On a reducer's crank, a washer lies between a tapered bearing and the eccentric beside it. It also stops the eccentric's roller cage from wandering endways.

Around the crank journal's axis:
- Journal 20.015 mm, with a small ground radius at its root.
- Bearing's back face: 20 to 31 mm diameter.
- Eccentric's end: 30 mm diameter, 1.8 mm off the axis.
- Roller cage on the eccentric: its end ring is 31 to 39 mm in diameter, also 1.8 mm off.
- The gap between bearing and eccentric is 1 mm.

The cage rubs on the washer in grease at up to 1,200 rpm, and the bearing's preload passes through it. Both faces must be parallel. The yearly need is 12,000.

The cage sets the outside diameter. On the eccentric's high side the cage's end ring starts 17.3 mm from the journal's axis. A washer of 37 mm reaches 18.5 mm and so still catches it by 1.2 mm, or by 0.7 mm when it lies off centre. The 21 mm bore leaves about 0.5 mm round the journal, which clears the radius at its root. The thickness is the 1 mm gap.

A cage rubs on one face and preload passes through both, so the washer has to be hard and flat. It is blanked from hardened spring steel strip and ground on both faces. Blanking suits 12,000 plain rings a year, and working from hardened strip avoids the warping that a later hardening would bring to so thin a ring.

The model, in CadQuery:

```python
"""Thrust washer."""

import cadquery as cq

THRUST_WASHER = (21, 37, 1)  # the bore clears the wheel's radius at the journal's root


def flat_ring(bore, outside, thickness):
    return cq.Workplane("XY").circle(outside / 2).circle(bore / 2).extrude(thickness)


result = flat_ring(*THRUST_WASHER)
```
